At the bow of a surface-cleaning boat, a pair of guides must steer floating bottles and leaves from at least 650 mm of width into a basket whose clear mouth is 408 mm wide. Each starts 194 mm off the centreline, just ahead of the mouth, and runs forward and outward at 22 degrees along a 36 mm high, 350 mm long arm, to which three M6 bolts hold it at 18, 110 and 330 mm from its aft end, all 90 mm above keel level. The water surface at the tip stands 65 to 115 mm above keel level, depending on load; a snagged branch pushes across the tip with 21 N, sun and knocks are constant, and 100 guides are needed a year.

Litter must slide along it, and it will be hit, so I want something smooth that gives and springs back. HDPE does both and doesn't corrode; it is routed from 6 mm sheet, which needs no mould. The sheet must be a black, UV-stabilised grade, since plain HDPE turns brittle in the sun.

At 22 degrees, 445 mm of length takes each tip to 361 mm off the centreline, so the pair gathers from 720 mm. It is 105 mm high and centred on the bolts, from 37 to 142 mm above the keel. The surface therefore always meets it, with at least 27 mm of blade above and below.

The last 95 mm stand free of the arm. There 21 N gives 2 N m on a section of 105 × 6 mm, about 3 MPa, which HDPE bears easily. The corners are rounded to 6 mm. Three clearance holes of 6.6 mm are all the machining besides the outline, so a worn guide is cheap to replace.

The model, in CadQuery:

```python
"""Litter guide, laid flat: x runs forward from its aft end, and y up from the line of its bolts, 90 mm above keel level."""

import cadquery as cq

CLEAR = {3: 3.4, 4: 4.5, 5: 5.5, 6: 6.6, 8: 9}  # clearance holes, ISO 273 medium
BLADE_L = 445
BLADE_H = 105
BLADE_T = 6
BLADE_R = 6
BLADE_BOLTS = (18, 110, 330)

blade = (
    cq.Workplane("XY")
    .box(BLADE_L, BLADE_H, BLADE_T, centered=(False, True, True))
    .edges("|Z")
    .fillet(BLADE_R)
    .cut(
        cq.Workplane("XY")
        .pushPoints([(x, 0) for x in BLADE_BOLTS])
        .circle(CLEAR[6] / 2)
        .extrude(BLADE_T, both=True)
    )
)

result = blade
```
